Keep spray and dirt out of a hoverboard's charge socket, with a cover that children can open and can't lose. Seen from outside, with the socket's axis on the panel's face as datum, the socket has a flange 15 mm across and 1.2 mm thick, then an M12 threaded nose up to 5.5 mm. The panel is 2.3 mm thick and has a 2.5 mm hole 9.5 mm to the right and 10 mm below the axis. The recess ends about 8.9 mm above and to the left, and a 14 mm button sits 22 mm to the right. One cover goes on each board, 100,000 a year.

A push-on cap in pressed natural rubber needs no thread of its own and seals by its stretch.

The bore is 11.7 mm on a 12 mm nose, and a bead near the mouth narrows it to 11.3 mm, so the cap snaps over the thread and stays. It is 4.5 mm deep for the 4.3 mm of nose above the flange, so its mouth can rest on the flange. Outside it is 14.8 mm across, which leaves about 1.5 mm to the recess.

A tab 6 mm wide points down, where there is room for a finger. A strap leads to a tail 2.2 mm thick that passes through the panel's hole. The tail's barb is 3.2 mm across and has to be pulled in, since so soft a tail buckles when it is pushed. If the tail ended in the barb's taper, 1.9 mm long and 1.4 mm thick at its tip, it would jam about 1.2 mm into the 2.3 mm deep hole, and nothing would come out behind the panel to grip. So a lead 2 mm thick and 15 mm long runs on beyond the barb. When the barb meets the hole, about 13 mm of the lead stands out behind the panel to pull on, and it is cut off once the barb is through. Behind the panel the tail has 6 mm to spare, enough to lift the cap off the nose before the strap has to stretch.

The part in CadQuery (millimetres):

```python
"""Socket cap. A bead in its mouth grips the socket's thread; a tab pulls it off, and a barbed tail keeps it on the panel.

Drawn about the socket's axis, seen from outside: x points right, y up and z outward. z = 0 is the mouth, on the socket's flange, 1.2 outside the panel's face.
"""

import math

import cadquery as cq

DRAFT = 1.5
PANEL_THICK = 2.3
SOCKET_FLANGE = 1.2
TETHER = (9.5, -10)
TETHER_D = 2.2
LEAD_D, LEAD_LENGTH = 2, 15  # beyond the barb: it pulls the barb through the panel, and is then cut off


def rib(a, b, width, height, draft=DRAFT):
    """A round-ended rib from a to b."""
    dx, dy = b[0] - a[0], b[1] - a[1]
    return (
        cq.Workplane("XY")
        .center((a[0] + b[0]) / 2, (a[1] + b[1]) / 2)
        .slot2D(math.hypot(dx, dy) + width, width, math.degrees(math.atan2(dy, dx)))
        .extrude(height, taper=draft)
    )


def turned(profile, center=(0, 0)):
    """A round body about z from (radius, z) corners."""
    return (
        cq.Workplane("XZ", origin=(center[0], center[1], 0))
        .polyline(profile)
        .close()
        .revolve(360, (0, 0, 0), (0, 1, 0))
    )


r, barb = TETHER_D / 2, -SOCKET_FLANGE - PANEL_THICK - 6
tail = turned(
    [
        (0, 0.5),
        (r, 0.5),
        (r, barb),
        (r + 0.5, barb - 0.2),
        (r + 0.5, barb - 0.7),
        (LEAD_D / 2, barb - 2.6),
        (LEAD_D / 2, barb - 2.6 - LEAD_LENGTH),
        (0, barb - 2.6 - LEAD_LENGTH),
    ],
    TETHER,
)
mouth = turned([(0, 0), (6.1, 0), (5.65, 0.5), (5.65, 1.2), (5.85, 1.6), (5.85, 4.5), (0, 4.5)])

result = (
    turned([(0, 0), (7.4, 0), (7.3, 5.2), (6.5, 6), (0, 6)])
    .union(rib((0, 0), TETHER, 4, 1.2))
    .union(rib((0, 0), (-1.5, -10.5), 6, 1.5))
    .union(tail)
    .cut(mouth)
)
```
